When a car door reaches full opening, the floor of the check's steel housing strikes this part, which softens the blow and passes it to a steel stop plate. Take the housing floor at first touch as datum: the stop plate, 29 by 23 mm with clipped corners, has its face 5 mm behind it, and the arm's steel tail, 10.4 by 3.04 mm, runs through the middle, its thin side along the plate's length; the arm's plastic track, 12 by 4.4 mm, ends 0.8 mm behind the datum. The floor is flat for 12.6 mm across and from 5.2 to 18 mm to each side of the middle, the pull reaches 2.5 kN in hard use and 5 kN at worst, and the part must not rattle on the tail from -40 to +85 °C, near grease, in 200,000 checks a year.

Rubber does the softening: NBR of 70 Shore A, which bears grease, compression moulded and parted at half its thickness. Common grades turn stiff near -30 °C, so it must be a low-nitrile one that still gives at -40 °C.

The pad is 29 by 22 mm, so the stop plate backs all of it but the corners, and 5 mm thick over its ribs. Four ribs, 0.5 mm high, touch first and soften the start of the blow. They are 12 mm long and lie between 6.2 and 12.8 mm from the middle, so all of them land on the floor's flat part.

Two fits keep it quiet. The slot is 0.3 mm smaller than the tail on every side. The pad's face behind the ribs is 0.5 mm from the datum, so the end of the track presses 0.3 mm into it and holds it against the stop plate.

The part in CadQuery (millimetres):

```python
"""Bumper."""

import cadquery as cq

ARM_W = 12
CORE_T, SKIN = 3.04, 0.8  # 11 gauge strip, and the plastic on its edges
CORE_W = ARM_W - 2 * SKIN
GRIP = 0.3  # the bumper sits tight on the tail, and the arm's plastic track presses it on the stop plate
BUMPER_L, BUMPER_W, BUMPER_T, BUMPER_R, BUMPER_EDGE = 29, 22, 5, 2, 0.4
RIB_L, RIB_W, RIB_H, RIBS_AT = 12, 2.6, 0.5, (7.5, 11.5)  # ribs soften the first touch

bumper = (
    cq.Workplane("XY", origin=(0, 0, RIB_H))
    .rect(BUMPER_L, BUMPER_W)
    .extrude(BUMPER_T - RIB_H)
    .edges("|Z")
    .fillet(BUMPER_R)
    .faces("<Z or >Z")
    .edges()
    .fillet(BUMPER_EDGE)
)

ribs = (
    cq.Workplane("XY")
    .pushPoints([(side * x, 0) for x in RIBS_AT for side in (-1, 1)])
    .slot2D(RIB_L, RIB_W, 90)
    .extrude(RIB_H)
)
bumper = bumper.union(ribs).faces("<Z").edges().fillet(BUMPER_EDGE)

# grips the tail
tail = cq.Workplane("XY").rect(CORE_T - 2 * GRIP, CORE_W - 2 * GRIP).extrude(BUMPER_T)
result = bumper.cut(tail)
```
